This part holds three soft rubber fingers, pointing down, under the beam of a small bench gripper.

- Datum: the hand's axis. Finger axes lie 41.3 mm out, at 90°, 210° and 330°.
- Each finger's root has a 13 mm round core with three lobes joined to it by 1 mm fillets. One lobe, 14.5 mm across, is centred 13.75 mm outward from the finger's axis. Two of 13 mm are centred 13 mm from it, 120° to either side.
- A collar on each root, 0.8 mm proud, rests on the part's top, 6 mm above its underside.
- Fingers are pushed in from below by hand and must come out again; no glue.
- The beam lies on top, held by two M3 screws 23 mm from the axis, at 71° and 251°.
- Each tip pushes with up to 1.2 N, 91 mm below the underside.
- Users must see the held object from above, through the part.
- 10 a year.

The part has to be flat, 6 mm thick and see-through, and its openings are too intricate to saw. Clear cast acrylic sheet, cut by laser, does all three, and ten a year need no tooling. The load is small: 1.2 N × 91 mm is 0.11 N m at a seat.

Each seat copies the root's lobed section, 0.3 mm smaller round the lobes and the core, so the rubber is squeezed and cannot turn, while the collar above carries it. Round each lobe I leave a rim of 3.5 mm at the outer one and 4.3 mm at the inner two. The outline follows the lobes instead of boxing them in.

Between the fingers the web's edge lies 30 mm from the axis, with 3 mm radii where it runs into the rims, since acrylic cracks from sharp inner corners. The two 3.4 mm screw holes are drilled; the nearer one keeps 5.7 mm of sheet to a seat.

The part in FreeCAD (millimetres):

```python
"""Palm plate."""

import math
import FreeCAD as App
import Part
from FreeCAD import Vector

SHEET = 6  # palm, beam, rib and end plate are cut from one cast acrylic sheet
FINGERS = {"left": 210, "right": 330, "rear": 90}
FINGER_CIRCLE_R = 41.3
LOBES = {"A": 0, "B": 120, "C": 240}  # A is the outer chamber, B and C face the work
LOBE_D = 13
LOBE_CIRCLE_R = 13
CORE_D = 13
NECK_R = 1
BELLY_D = 16
BELLY = [(14.5, 21), *[(BELLY_D, crest) for crest in (23, 23.5, 24, 25, 25.5, 25)], (15.5, 23), (12.5, 19.5)]
SEAT_GRIP = 0.3  # round the root's lobes and core, which the seat squeezes; the necks fit almost size for size
PALM_RIM = 4  # added to a 13 mm lobe's radius, at the larger outer lobe too
PALM_PAD_R = 12  # round each finger's core
PALM_WEB = 30  # from the axis to the edge between two fingers
PALM_BLEND_R = 3
SCREW_CIRCLE_R, SCREW_ANGLE = 23, 71  # two screws, opposite each other about the palm's axis
SCREW_HOLE_D = 3.4  # clearance for M3
PALM_HOLES = [
    App.Rotation(Vector(0, 0, 1), SCREW_ANGLE + turn).multVec(Vector(SCREW_CIRCLE_R, 0, 0)) for turn in (0, 180)
]


def spot(angle, x=0, y=0):
    """The point (x, y) of a frame turned by angle about the origin."""
    return App.Rotation(Vector(0, 0, 1), angle).multVec(Vector(x, y, 0))


def toward(start, target, distance):
    return start + (target - start).normalize() * distance


def arc(centre, start, end, turn=1):
    """Arc from start to end, counterclockwise; turn=-1: clockwise."""
    a, b = start - centre, end - centre
    sweep = turn * (turn * math.degrees(math.atan2(b.y, b.x) - math.atan2(a.y, a.x)) % 360)
    return Part.Arc(start, centre + spot(sweep / 2, a.x, a.y), end).toShape()


def lobe_circles(outer=BELLY[0]):
    """Each lobe's direction, its centre's distance from the finger's axis, and its radius."""
    d, crest = outer
    return [(angle, crest - d / 2, d / 2) if line == "A" else (angle, LOBE_CIRCLE_R, LOBE_D / 2) for line, angle in LOBES.items()]


def finger_section(over=0, outer=BELLY[0]):
    """Three lobes on a round core, with a fillet on each side of each neck; over: how much larger round the lobes and the core."""
    core = CORE_D / 2 + over
    origin = Vector(0, 0, 0)
    lobes, feet = [], []
    for angle, reach, radius in lobe_circles(outer):
        lobe = radius + over
        neck = NECK_R + max(reach - lobe - core, 0)  # a lobe that stands off the core has a wider fillet
        x = (reach**2 + (core + neck) ** 2 - (lobe + neck) ** 2) / (2 * reach)
        centre = spot(angle, reach)
        fillets = [spot(angle, x, side * math.sqrt((core + neck) ** 2 - x**2)) for side in (-1, 1)]
        on_core = [toward(origin, f, core) for f in fillets]
        on_lobe = [toward(centre, f, lobe) for f in fillets]
        lobes.append([
            arc(fillets[0], on_core[0], on_lobe[0], -1),
            arc(centre, on_lobe[0], on_lobe[1]),
            arc(fillets[1], on_lobe[1], on_core[1], -1),
        ])
        feet += on_core
    edges = []
    for lobe, start, end in zip(lobes, feet[1::2], feet[2::2] + feet[:1]):
        edges += [*lobe, arc(origin, start, end)]
    return Part.Face(Part.Wire(edges))


def circle_blend(first, second):
    """Centre of the blend between two circles, to the right of the way from the first to the second."""
    (a, radius_a), (b, radius_b) = first, second
    ra, rb = radius_a + PALM_BLEND_R, radius_b + PALM_BLEND_R
    apart = (b - a).Length
    along = (b - a) * (1 / apart)
    x = (apart**2 + ra**2 - rb**2) / (2 * apart)
    return a + along * x + Vector(along.y, -along.x, 0) * math.sqrt(ra**2 - x**2)


def web_blend(centre, radius, angle, side):
    """Centre of the blend between a circle and the web's edge that faces angle, and the blend's end on that edge."""
    local = spot(-angle, centre.x, centre.y)
    x = PALM_WEB + PALM_BLEND_R
    y = local.y + side * math.sqrt((radius + PALM_BLEND_R) ** 2 - (x - local.x) ** 2)
    return spot(angle, x, y), spot(angle, PALM_WEB, y)


def palm_outline():
    """A triangular web, and at each corner a pad with a ring round every lobe."""
    ring = LOBE_D / 2 + PALM_RIM
    corners, feet = [], []
    for heading in FINGERS.values():
        hub = spot(heading, FINGER_CIRCLE_R)
        a, b, c = [hub + spot(heading + angle, reach) for angle, reach, _ in lobe_circles()]
        circles = [(c, ring), (hub, PALM_PAD_R), (a, ring), (hub, PALM_PAD_R), (b, ring)]
        first, first_foot = web_blend(c, ring, heading - 60, -1)
        last, last_foot = web_blend(b, ring, heading + 60, 1)
        blends = [first, *[circle_blend(one, other) for one, other in zip(circles, circles[1:])], last]

        # each blend runs from the end of one circle's arc to the start of the next
        starts = [toward(centre, blend, radius) for (centre, radius), blend in zip(circles, blends)]
        ends = [toward(centre, blend, radius) for (centre, radius), blend in zip(circles, blends[1:])]
        corner = [arc(first, first_foot, starts[0], -1)]
        for (centre, _), start, end, blend, after in zip(circles, starts, ends, blends[1:], starts[1:] + [last_foot]):
            corner += [arc(centre, start, end), arc(blend, end, after, -1)]
        corners.append(corner)
        feet += [first_foot, last_foot]
    edges = []
    for corner, start, end in zip(corners, feet[1::2], feet[2::2] + feet[:1]):
        edges += [*corner, Part.LineSegment(start, end).toShape()]
    return Part.Face(Part.Wire(edges))


palm = palm_outline().extrude(Vector(0, 0, SHEET))

seat = finger_section(-SEAT_GRIP).extrude(Vector(0, 0, SHEET))
for heading in FINGERS.values():
    place = App.Placement(spot(heading, FINGER_CIRCLE_R), App.Rotation(Vector(0, 0, 1), heading))
    palm = palm.cut(seat.transformed(place.toMatrix()))

for hole in PALM_HOLES:
    palm = palm.cut(Part.makeCylinder(SCREW_HOLE_D / 2, SHEET + 2, hole - Vector(0, 0, 1)))

result = palm
Part.show(result)
```
